When a customer pulls the laundry chute open, nobody may reach past the bucket into the machine. Design the hood over the bucket that prevents this and also stops the door.

Datum: customer's face y = 0 (rear negative), floor z = 0, x from the bay's inner wall.
- The bucket turns about y = -18, z = 730. Its side plates sweep a radius of 280 mm.
- The panel's opening has its top edge at z = 1,020; the panel's back is y = -2.
- Opened by 55°, the bucket's tray comes up under you at y = -313, z = 788, which is 25 mm in from its edge.
- Side plates for welding stand with their inner faces at x = 97 and 453, and end at your underside.
- A lock above needs a gap 42 mm wide round x = 275, back to y = -54.

A person leaning on the open door drives the tray against you with about 240 N. One per kiosk, 20 kiosks a year.

The hood has to follow a circle, but three flats and two bends are cheaper than a rolled sheet. The top runs level at z = 1,020, which is 290 mm from the pivot. The second flat, 40° steeper, is tangent to the same circle. Both clear the side plates' 280 mm sweep by 10 mm.

The third flat drops to where the open tray arrives and, with the door right down, closes the way to the throat. There the tray moves almost straight up, about 5° off the line of this flat. The 240 N therefore goes edge-on into the sheet and hardly bends it, so 2 mm DC01 is enough.

Half-way down, the hood does not keep people out. The door then stands about 125 mm open and the tray is still about 140 mm below the third flat, so an arm can reach the throat, and is trapped against the sheet's edge if the door is pulled on down. A longer hood doesn't cure this. ISO 13857 reckons with a whole arm through a long slot over 20 mm wide, and the door's top, 287 mm from the pivot, opens that far in 4°. A hood carried down to meet the tray's edge by then would leave 23 mm between itself and the shut tray, and no laundry would get out.

So the hood alone doesn't meet the need, and the lead engineer has to choose between two cures before it is made:
- A gate behind the tray, clear of the 326 mm that its edge sweeps. It has to close the 290 mm between hood and shut tray until the door has latched. It needs a lock of its own, and the door's lock may open only once the gate is shut, since laundry caught in the throat could hold it open. Between the tray's sweep and the chute's sloping back there are about 90 mm for it.
- Another bucket, which turns further than 55° and stays covered in front until its tray has closed the throat.

The gate is the smaller change, as it leaves the bucket alone. But it only keeps the arm out of the throat: a hand on the tray can still be crushed under the hood's edge as the door is pulled down. The other bucket prevents that too, as nobody can reach in until its tray has arrived. The model below is the hood only, and has neither.

The baffle is 356 mm wide, as far as the two side plates stand apart. They end at its underside, so it is welded to them corner to corner. A notch 42 mm wide at the front lets the lock's bolt and stop through. It is laser-cut and folded, then coated with the panel that it is welded into.

The part in build123d (millimetres):

```python
"""Chute baffle. A hood over the bucket. It stops the tray, so that throat and leads are out of reach whenever the door is down."""

import math
from build123d import *

Z = Vector(0, 0, 1)
CUT = Mode.SUBTRACT
SHEET = 2
MODULE_W = 550
MID_X = MODULE_W / 2
CASE_D = 40
KEEPER_W = 40
CHUTE_X, CHUTE_Z = (100, 450), (710, 1020)
CHUTE_PIVOT, CHUTE_SWING = (-18, 730), 55
BUCKET_Z = (716, 1016)
TRAY_L = 330
TRAY_FALL = 40
BAFFLE_LAP = 25
BAFFLE_BEND = 40
BAFFLE_GAP = 3


def about(middle, size):
    return (middle - size / 2, middle + size / 2)


def inset(limits, by):
    return (limits[0] + by, limits[1] - by)


def swung(point, centre, degrees):
    """A point of a plane turned about a centre."""
    return tuple(Vector(*centre) + (Vector(*point) - Vector(*centre)).rotate(Axis.Z, degrees))[:2]


def block(x, y, z, mode=Mode.ADD):
    """A block between three pairs of limits."""
    with Locations((min(x), min(y), min(z))):
        Box(*(max(v) - min(v) for v in (x, y, z)), align=Align.MIN, mode=mode)


def across(axis, limits):
    """The sketch plane at one end of a span, so that extruding runs through it. Its coordinates are (y, z), (x, z) or (x, y)."""
    return {"x": Plane.YZ.offset(min(limits)), "y": Plane.XZ.offset(-max(limits)), "z": Plane.XY.offset(min(limits))}[axis]


def fold(axis, limits, points, t=SHEET, r=None):
    """Bent sheet through a span. The points run along one face, with the metal on their left; r is the inside radius."""
    r, face = r or t, [Vector(*p) for p in points]
    ways = [(b - a).normalized() for a, b in zip(face, face[1:])]
    left = [Z.cross(w) for w in ways]
    back = [p + (a + b) * (t / (1 + a.dot(b))) for p, a, b in zip(face, left[:1] + left, left + left[-1:])]
    plane = across(axis, limits)
    with BuildSketch(plane) as section:
        Polygon(*face, *back[::-1], align=None)
        for k in range(1, len(face) - 1):
            inner, outer = (back[k], face[k]) if ways[k - 1].cross(ways[k]).Z > 0 else (face[k], back[k])
            for corner, radius in ((inner, r), (outer, r + t)):
                fillet(section.vertices().sort_by_distance(corner)[0], radius)
    extrude(section.sketch, max(limits) - min(limits), dir=plane.z_dir)


def baffle_line():
    """In y and z, from the top of the opening round the bucket's path to where the open tray meets it."""
    on_tray = swung((BAFFLE_LAP - TRAY_L, BUCKET_Z[0] + SHEET), (0, BUCKET_Z[0]), TRAY_FALL)
    knee = (CHUTE_PIVOT[0] - (CHUTE_Z[1] - CHUTE_PIVOT[1]) * math.tan(math.radians(BAFFLE_BEND / 2)), CHUTE_Z[1])
    return [(-SHEET, CHUTE_Z[1]), knee, swung(knee, CHUTE_PIVOT, BAFFLE_BEND), swung(on_tray, CHUTE_PIVOT, -CHUTE_SWING)]


BAFFLE_X = inset(CHUTE_X, -BAFFLE_GAP)

with BuildPart() as baffle:
    fold("x", BAFFLE_X, baffle_line()[::-1])
    block(about(MID_X, KEEPER_W + 2), (-SHEET - CASE_D - 12, 0), (CHUTE_Z[1], CHUTE_Z[1] + SHEET), CUT)  # for the lock's bolt and stop

result = baffle.part
```
